A loader head's air tubes, sensor plug and speed screws are reached through a window in the side of its aluminium spacer. This piece shuts the window during work. All sizes are from the window's centre.

- Window: 68 × 38 mm with 8.5 mm corner radii, in a flat wall.
- M3 threads in the wall at ±38.5 mm along and ±15 mm up.
- Free wall: up to a foot 22 mm below the centre and a flange 25.5 mm above it; 52 mm to one end and 46 mm to the other.
- Keep out chips and splashes. The fittings behind it are sealed themselves, so it need not be watertight.
- A fitter takes it off and on with the head on the machine.

It carries no load, so a flat plate of 1.5 mm 5052-H32 is enough, cut by laser with its four holes and then anodised against coolant.

At 86 × 43 mm it overlaps the window by 9 mm at each end, where the screws are, and by 2.5 mm above and below. That also leaves 0.5 mm to the foot below. The plate is the same both ways round, so it can't be put on wrongly. The holes are 3.4 mm for M3 button heads, which gives the fitter some play in lining it up. There is no gasket to lose or replace, since splashes that creep past do no harm.

CAD program (build123d, mm):

```python
"""Service cover."""

from build123d import *

SIDES = (-1, 1)  # either way from the centre
CLEAR = {3: 3.4, 4: 4.5, 5: 5.5, 6: 6.6}
SERVICE_L, SERVICE_H, SERVICE_T, SERVICE_R = 86, 43, 1.5, 4
SERVICE_SCREWS = [(a * 38.5, b * 15) for a in SIDES for b in SIDES]

with BuildPart() as cover:
    with BuildSketch():
        RectangleRounded(SERVICE_L, SERVICE_H, SERVICE_R)
        with Locations(*SERVICE_SCREWS):
            Circle(CLEAR[3] / 2, mode=Mode.SUBTRACT)
    extrude(amount=SERVICE_T)

result = cover.part
```
